One pipe a year is needed to carry oxidiser from a ring manifold to the middle engine of a lunar lander. The datum is the top of the engine valve's upright 8 mm stainless weld stub. The manifold is a 20 × 1.5 mm stainless tube whose centre line passes 328 mm to the side. Its crown is 12 mm below the datum and has an 8.2 mm hole. A second manifold of the same size and height crosses the route at 178 mm, and harness begins 53 mm above the datum. The pipe holds nitrogen tetroxide at 16 bar and passes about 0.15 kg/s in pulses. No joint may leak in vacuum.

The pipe has to start upright, pass over another manifold and come down into its own. A flat hoop with two equal bends does that: 34 mm up, 328 mm across and 49 mm down. Its top reaches 38 mm above the stub, under the harness, and it passes more than 40 mm above the manifold that it crosses.

The stub sets the tube at 8 mm. With a 1 mm wall the bore is 6 mm, and the oxidiser runs at about 3.7 m/s. Hoop stress at 16 bar is only 5 MPa. Stainless 316 resists the oxidiser and welds to stub and manifold, so there is no seal to leak.

The bends have a radius of 16 mm, twice the diameter. That leaves 18 mm of straight tube above the stub for the weld. The far end goes 3 mm below the manifold's crown, just through its wall.

CAD program (FreeCAD, mm):

```python
"""Centre oxidiser pipe."""

import math

import FreeCAD as App
import Part
from FreeCAD import Vector

CONE_TOP = 755
CONE_T = 4
POST_L = 125
ENGINE_PLATE_T = 12
ENGINE_PLATE_TOP = CONE_TOP - CONE_T - POST_L
ENGINE_Z = ENGINE_PLATE_TOP - ENGINE_PLATE_T
VALVE_X = 17
VALVE_H = 44
OX_RING_R = 345
MANIFOLD = (20, 1.5)
MANIFOLD_Z = ENGINE_PLATE_TOP + MANIFOLD[0] / 2
ENGINE_PIPE = (8, 1, 16)
PIPE_SEAT = 7
PIPE_RISE = 34


def engine_pipe(span):
    """A hoop from a valve's inlet over to a ring manifold, span further along x."""
    return [(0, 0, 0), (0, 0, PIPE_RISE), (span, 0, PIPE_RISE), (span, 0, MANIFOLD_Z + PIPE_SEAT - ENGINE_Z - VALVE_H)]


def pipe(points, d, wall, radius):
    points = [Vector(*p) for p in points]
    edges = []
    start = points[0]
    for before, corner, after in zip(points, points[1:], points[2:]):
        a = (before - corner).normalize()
        b = (after - corner).normalize()
        half = a.getAngle(b) / 2
        bend_start = corner + a * (radius / math.tan(half))
        bend_end = corner + b * (radius / math.tan(half))
        bend_mid = corner + (a + b).normalize() * (radius / math.sin(half) - radius)
        edges.append(Part.makeLine(start, bend_start))
        edges.append(Part.Arc(bend_start, bend_mid, bend_end).toShape())
        start = bend_end
    edges.append(Part.makeLine(start, points[-1]))
    path = Part.Wire(edges)

    def sweep(r):
        profile = Part.Wire([Part.makeCircle(r, points[0], points[1] - points[0])])
        return path.makePipeShell([profile], True, False)

    return sweep(d / 2).cut(sweep(d / 2 - wall))


result = pipe(engine_pipe(OX_RING_R - VALVE_X), *ENGINE_PIPE)
Part.show(result)
```
